We need 24 a year of the upper surface of an unmanned aircraft's outer wing, from 617 to 3,288 mm off the centreline. It is bonded to ribs at most 374 mm apart that set its curve: an outside radius of 16 mm at the leading edge, then 80, 210 and 660 mm, then flat; rigid foam pads support it in the inner bays. It is also bonded to the 16 mm flange of a rear spar, whose web stands 410 mm aft of the leading edge and closes the wing's box. At the leading edge it meets the lower skin over an inner strap, and behind, a control surface with a 24 mm nose radius turns about a hinge 456 mm aft of the leading edge and 24 mm above the underside. The wing bends upward at 2.5 g, which squeezes this surface, and twists with 130 N m.

The skin works mainly as one wall of a closed box. The twist puts about 2 N/mm into it, or 3 MPa in 0.6 mm sheet. Buckling between the ribs is the real risk, and the foam pads deal with that more lightly than thicker metal would. So I take 0.6 mm 6061-T6, cut by laser and bent on a press brake from the nose to the end of the 210 mm curve.

The flat blank is about 510 x 2,671 mm; trimmed to 480 mm, the skin weighs 2.1 kg. All its curves run the same way, so no shaped press tool is needed. Plain rolls don't suit it: the sheet springs back flat from any radius above about 75 mm, and to keep even the 210 mm curve it would have to be rolled to about 45 mm, for which rolls of this length are too thick. They also leave the sheet's edge flat, where the 16 mm curve is only 9 mm wide. A press brake bends the 16, 80 and 210 mm curves in small steps, with a round-nosed punch of about 12 mm radius, since the sheet springs back. Its die needs metal on both sides of the bend, so the blank has 30 mm to spare at the front, which is trimmed off afterwards. The 660 mm curve needs no forming: the sheet is pressed onto the ribs until the glue sets, which bends it with only 31 MPa, far below its yield.

Its front edge lies at the very tip of the leading edge, about half a millimetre from the lower skin's. The two skins can then be laid on one after the other, with the inside of the wing open until the last. The rear edge stops 13 mm before the control surface's nose rises to the wing's contour, so the nose turns freely beneath it. There are no holes, and one part fits both wings.

The part in CadQuery (millimetres):

```python
"""Upper wing skin. x runs along the span from the middle of the skin, 1,952.5 mm off the aircraft's centreline; y runs aft from the leading edge, z up from the flat underside."""

import math
import cadquery as cq


def sin(degrees):
    return math.sin(math.radians(degrees))


def tan(degrees):
    return math.tan(math.radians(degrees))


def direction(degrees):
    return cq.Vector(math.cos(math.radians(degrees)), sin(degrees))


FLAT = 2
SPAN = 6600
WING_SKIN = 0.6
WING_ARCS = [(800, 7), FLAT, (100, 18), FLAT, (16, 97), FLAT, (80, 30), FLAT, (210, 20), FLAT, (660, 26)]  # from the underside round the nose
WEDGE = 18
WING_NOSE_R = 24
SHROUD = 13
UPPER_SKIN = (91, 198)
BOOM_X = 610
KEEL_T = 12
TIP_T = 12
PANEL_X = (BOOM_X + KEEL_T / 2 + 1, SPAN / 2 - TIP_T)


def contour(start, heading, steps, inset=0):
    """Points of each piece of a path of flats (length) and clockwise arcs (outer radius, degrees), moved inward by inset."""
    here, pieces = cq.Vector(start) + direction(heading - 90) * inset, []
    for step in steps:
        if isinstance(step, tuple):
            radius, turn = step[0] - inset, step[1]
            centre = here - direction(heading + 90) * radius
            pieces.append((here, *(centre + direction(heading + 90 - turn * f) * radius for f in (0.5, 1))))
            heading -= turn
        else:
            pieces.append((here, here + direction(heading) * step))
        here = pieces[-1][-1]
    return pieces


def stretch(path, begin, end):
    """The part of a path between two angles through which it has turned."""
    (start, heading, steps), angle, before, kept = path, 0, [], []
    for step in steps:
        if isinstance(step, tuple):
            enters, leaves = (min(max(a - angle, 0), step[1]) for a in (begin, end))
            before += [(step[0], enters)] * (enters > 0)
            kept += [(step[0], leaves - enters)] * (leaves > enters)
            angle += step[1]
        elif angle <= end:
            (before if angle < begin else kept).append(step)
    return contour(start, heading, before)[-1][-1] if before else start, heading - begin, kept


def strip(path, thickness, inset=0):
    """The section of a sheet whose outside follows a path."""
    outer, inner = contour(*path, inset), contour(*path, inset + thickness)
    ends = [(outer[0][0], inner[0][0]), (outer[-1][-1], inner[-1][-1])]
    sketch = cq.Sketch()
    for points in [*outer, *inner, *ends]:
        sketch = sketch.arc(*points) if len(points) == 3 else sketch.segment(*points)
    return sketch.assemble()


WING_FLAT = -stretch(((0, 0), 180, WING_ARCS), 90, 90)[0].x  # the leading edge is where the path has turned 90 degrees
WING_BACK = contour((WING_FLAT, 0), 180, WING_ARCS)[-1][-1]
CHORD = WING_BACK.x + WING_BACK.y / tan(WEDGE)
WING_HINGE = (CHORD - WING_NOSE_R / tan(WEDGE / 2), WING_NOSE_R)


def wing_path(short):
    """The wing's outside, ending on both faces that far short of where they would meet."""
    return (CHORD - short, 0), 180, [CHORD - short - WING_FLAT, *WING_ARCS, WING_BACK.y / sin(WEDGE) - short]


PANEL = wing_path(CHORD - WING_HINGE[0] + SHROUD)
PANEL_LENGTH = PANEL_X[1] - PANEL_X[0]

result = (
    cq.Workplane("YZ", origin=(-PANEL_LENGTH / 2, 0, 0))
    .placeSketch(strip(stretch(PANEL, *UPPER_SKIN), WING_SKIN))
    .extrude(PANEL_LENGTH)
)
```
